Distances run from the middle of the worm toward the handwheel of a hand-cranked rotary table.

- It drives a 90-tooth, module 2 bronze wheel at 103 mm centre distance. One turn moves the table 4 degrees, and the table must not drive it back.
- It runs in an iron sleeve, bored 20 mm, from 52 to 224 mm. The sleeve slides on from the handwheel end.
- A 20 × 35 mm needle thrust bearing, 4 mm thick with its washers, sits at each end of the sleeve. Two M20 × 1.5 nuts, 10 mm each, set the play.
- The handwheel has a 15 mm bore and a 5 mm key. It seats at 249 mm, ends at 270 mm, and is held by an M6 screw.
- Oil must not leak out along the shaft.
- Tooth forces: 1.1 kN along the shaft, 400 N away from the wheel, 290 N square to both.

The table must not drive the crank, so the worm is single start with a 4.5 degree lead angle. At module 2 that makes its pitch diameter 25.5 mm. The root, 20.5 mm, stands just above the 20 mm neck, so the cutter runs out freely.

The shaft is turned from 42CrMo4. Its flanks are finish-cut, nitrided without a quench and polished, so they keep their cut shape.

A 34 mm shoulder next to the sleeve backs the first thrust bearing. Everything beyond it is 20 mm or less, so the sleeve slides on. The 19.96 mm journals run at the sleeve's ends, with a 19 mm waist between them.

An O-ring groove leaves 16.8 mm of steel. Even with the full overhung moment there, stress is √((400 × 52 + 1,110 × 12.7)² + (290 × 52)²) / 466 = 82 MPa. The end stops 1 mm short of the handwheel's face, so its screw pulls the wheel onto the shoulder.

The model, in CadQuery:

```python
"""Worm shaft. The middle of the worm is at z = 0, the keyway faces +x."""

from math import cos, pi, radians, sin, tan
import cadquery as cq

EDGE = 0.5
PLAY = 0.04
MODULE = 2
PRESSURE = 20
LEAD_ANGLE = 4.5
BACKLASH = 0.1
LEAD = pi * MODULE / cos(radians(LEAD_ANGLE))
WORM_D = MODULE / sin(radians(LEAD_ANGLE))
WORM_TIP, WORM_ROOT, WORM_L, CENTRE_HOLE = WORM_D + 2 * MODULE, WORM_D - 2.5 * MODULE, 40, 4
SLEEVE_AT = 52
SHAFT_D = 20
BEARING_L = 40
SHOULDER_D = 34
SHOULDER_L = 6
NUT_M = 20
NUT_H = 10
RACE_H = 1
CAGE_H = 2
THRUST_H = CAGE_H + 2 * RACE_H
GLAND_DEPTH = 1.6
GLAND_W = 3
SHAFT_SEAL_AT = 86
STUB_D = 15
KEY_W = 5
KEY_L = 16
KEY_DEPTH = 3
DIAL_AT = 224
SHOULDER_AT, NUTS_AT = SLEEVE_AT - THRUST_H, DIAL_AT + THRUST_H
SEAT_AT = NUTS_AT + 2 * NUT_H + 1  # the handwheel is drawn against the shaft's shoulder, clear of the lock nuts
CENTRE_AT = 270
SHAFT_END, KEY_AT = CENTRE_AT - 1, SEAT_AT + 10
CRANK_POSE = -55


def worm_gap(d):
    """Axial width of the worm's groove at a diameter."""
    return LEAD / 2 + BACKLASH + (d - WORM_D) * tan(radians(PRESSURE))


# the flanks are finish-cut, nitrided without a quench and polished, in place of thread grinding
d, neck, shoulder, waist = SHAFT_D - PLAY, SHAFT_D, SHOULDER_AT - SHOULDER_L, (SLEEVE_AT + BEARING_L, DIAL_AT - BEARING_L)
end = -WORM_L / 2 - 3
stub = STUB_D - PLAY

groove = (
    cq.Workplane("XZ")
    .polyline([(x / 2, side * worm_gap(x) / 2) for x, side in ((WORM_ROOT, -1), (WORM_TIP + 1, -1), (WORM_TIP + 1, 1), (WORM_ROOT, 1))])
    .close()
    .sweep(cq.Wire.makeHelix(LEAD, LEAD, WORM_D / 2), isFrenet=True)
)

# (diameter, z) corners of the turned half section
corners = [
    (0, end + CENTRE_HOLE), (2 * CENTRE_HOLE * tan(radians(30)), end),
    (neck - 2, end), (neck, end + 1), (neck, -WORM_L / 2),
    (WORM_TIP, -WORM_L / 2 + 3), (WORM_TIP, WORM_L / 2), (neck, WORM_L / 2),
    (neck, shoulder), (SHOULDER_D, shoulder), (SHOULDER_D, SHOULDER_AT), (d, SHOULDER_AT),
    (d, waist[0]), (SHAFT_D - 1, waist[0] + 2), (SHAFT_D - 1, waist[1] - 2), (d, waist[1]),
    (d, NUTS_AT - EDGE), (NUT_M, NUTS_AT - EDGE), (NUT_M, SEAT_AT - 1), (NUT_M - 2, SEAT_AT),
    (stub, SEAT_AT), (stub, SHAFT_END - EDGE), (stub - 2 * EDGE, SHAFT_END), (0, SHAFT_END),
]
shaft = (
    cq.Workplane("XZ")
    .polyline([(x / 2, z) for x, z in corners])
    .close()
    .revolve(360, (0, 0, 0), (0, 1, 0))
)

gland = (
    cq.Workplane("XY", origin=(0, 0, SHAFT_SEAL_AT - GLAND_W / 2))
    .circle(SHAFT_D)
    .circle(SHAFT_D / 2 - GLAND_DEPTH)
    .extrude(GLAND_W)
)
shaft = shaft.cut(gland)

for k in range(-4, 4):
    shaft = shaft.cut(groove.translate((0, 0, LEAD * (k - (90 - CRANK_POSE) / 360))))

keyway = (
    cq.Workplane("YZ", origin=(STUB_D / 2, 0, KEY_AT))
    .slot2D(KEY_L, KEY_W, 90)
    .extrude(-KEY_DEPTH)
)
shaft = shaft.cut(keyway)

result = shaft.faces(">Z").workplane(origin=(0, 0, SHAFT_END)).hole(6, 15)
```
